- Carries the latch inside a hollow steel door; one per door, 1,500 a year.
- Datum: handle spindle axis, on the face where two flat latch rods slide; x towards the hinges, y up, mm.
- Door side wall: inner face at x −26. Door skin: inner face 44 behind the datum face.
- Strikers enter the door beyond y ±390.
- M4 shoulder screws: rods at (−5, ±60 and ±365), detent pawl at (12, 185). Spring pin, 4 in diameter, at (32, 129), pulled with 58 N.
- The spindle's sleeve, 16 in diameter, turns here.
- A cam lug, 12 wide and 4 thick at radius 35, must stop flat at 30° above and below the x axis, with 600 N.
- Each rod pulls 60 N away from the face.
- A screw behind, at (−5, 170), must be reachable with a driver.

One part has to hold every pivot in line, so the rail is a single strip of 2 mm DC01 steel, 770 mm long, laser-cut and bent. All its holes lie in one flat face.

The section steps from the side wall to the skin. A lip at the wall and a foot on the skin, 44 mm behind the sliding face, give two long rows of welds. The rods pull the rail away from the skin, and the wall and the web between them hold it back.

The foot's flat is 15 mm wide and takes spot welds. The lip's flat is only 7 mm, about 5 mm short of the 12 mm that spot welds in the door's 1 mm wall want, and a lip that much wider would run into the door's return, 12 mm in front of the sliding face. So the lip's row is eleven laser seams 20 mm long, at a pitch of 70 mm, put through the wall from outside, 5.5 mm in front of the sliding face, which is the middle of the flat. The lip is clamped to the wall for this, with a gap of 0.1 mm at most, and the seams are ground flush before the door is painted.

The lug runs in an arc slot from radius 32.2 to 38.2 mm. The slot's ends are cut parallel to the lug's flats at 30°, so the whole 4 mm edge lands: 600 / (4 × 2) = 75 MPa.

The sleeve turns in a 16.3 mm hole, and a second hole of that size lets the driver through. The shoulder screws pass 4.2 mm holes into nuts welded behind, since 2 mm of sheet is thin for an M4 thread.

The part in OpenSCAD (millimetres):

```openscad
// Latch rail.

$fn = 96;

WIDTH = 680;
HEIGHT = 850;
THIN = 1;
DOOR_OUT = -86;
POD_BOSSES = [[22, -20], [255, -20], [22, -255]];
HANDLE_X = -313;
HANDLE_TURN = 60;
STRIKER_X = -318;
ROLLER_Y = -44;
ROLLER_D = 6;
RAIL_Y = ROLLER_Y + ROLLER_D / 2;
RAIL_T = 2;
PIN = 4;
CAM_T = 4;
CAM_W = 12;
LUG_R = 35;
ROD_X = STRIKER_X - HANDLE_X;
ROD_GUIDES = [60, 365];
PAWL = [12, 185];
PAWL_ARM = 20;
SPRING_SPAN = 56;
SKIN = RAIL_Y - DOOR_OUT - THIN;  // from the rail's face to the inside of the door skin
SHOULDER_HOLES = [for (s = [-1, 1], y = ROD_GUIDES) [ROD_X, s * y], PAWL];
SPRING_PINS = [for (drop = [0, SPRING_SPAN]) [PAWL.x + PAWL_ARM, PAWL.y - drop]];
eps = 0.01;

left = THIN - WIDTH / 2 - HANDLE_X + RAIL_T / 2;
right = 45;

function unit(v) = v / norm(v);
function normal(a, b) = let (u = unit(b - a)) [-u.y, u.x];

// Arc around the corner b, shifted to the left of the middle line by shift.
function bend(a, b, c, r, shift) =
    let (
        u = unit(b - a),
        v = unit(c - b),
        turn = sign(cross(u, v)),
        angle = acos(u * v),
        centre = b - u * r * tan(angle / 2) + turn * r * normal(a, b),
        start = atan2(u.y, u.x) - turn * 90,
        steps = ceil($fn / 4)
    )
    [for (i = [0 : steps])
        let (w = start + turn * angle * i / steps)
        centre + (r - turn * shift) * [cos(w), sin(w)]];

// One face of the sheet, from the first end to the last.
function face(middle, r, shift) =
    let (n = len(middle))
    [
        middle[0] + shift * normal(middle[0], middle[1]),
        for (i = [1 : 1 : n - 2]) each bend(middle[i - 1], middle[i], middle[i + 1], r, shift),
        middle[n - 1] + shift * normal(middle[n - 2], middle[n - 1])
    ];

// Sheet bent along a middle line, with an inside radius of so many thicknesses.
module folded(middle, t, width, inside = 1) {
    r = (inside + 0.5) * t;
    a = face(middle, r, t / 2);
    b = face(middle, r, -t / 2);
    rotate([90, 0, 0])
        linear_extrude(width, center = true)
            polygon([each a, for (i = [len(b) - 1 : -1 : 0]) b[i]]);
}

// The ends of this arc stop the cam's lug.
module lug_slot() {
    intersection() {
        difference() {
            circle(LUG_R + CAM_T / 2 + 1.2);
            circle(LUG_R - CAM_T / 2 - 0.8);
        }
        translate([-CAM_W / 2 / sin(HANDLE_TURN / 2), 0])
            polygon([
                [0, 0],
                for (s = [-1, 1]) 2 * LUG_R * [cos(s * HANDLE_TURN / 2), sin(s * HANDLE_TURN / 2)]
            ]);
    }
}

difference() {
    folded([
        [left, -9],  // the lip; laser seams through the door's wall meet it at z = -5.5
        [left, RAIL_T / 2],
        [right, RAIL_T / 2],
        [right, SKIN - RAIL_T / 2],
        [right + 18, SKIN - RAIL_T / 2]
    ], RAIL_T, 770);

    translate([0, 0, -eps])
        linear_extrude(RAIL_T + 2 * eps) {
            lug_slot();
            // the sleeve's bearing; a way to the pod's screw
            for (p = [[0, 0], [POD_BOSSES[2].x - WIDTH / 2 - HANDLE_X, POD_BOSSES[2].y + HEIGHT / 2]])
                translate(p) circle(8.15);
            for (p = SHOULDER_HOLES)
                translate(p) circle(2.1);
            translate(SPRING_PINS[1]) circle(PIN / 2);
        }
}
```
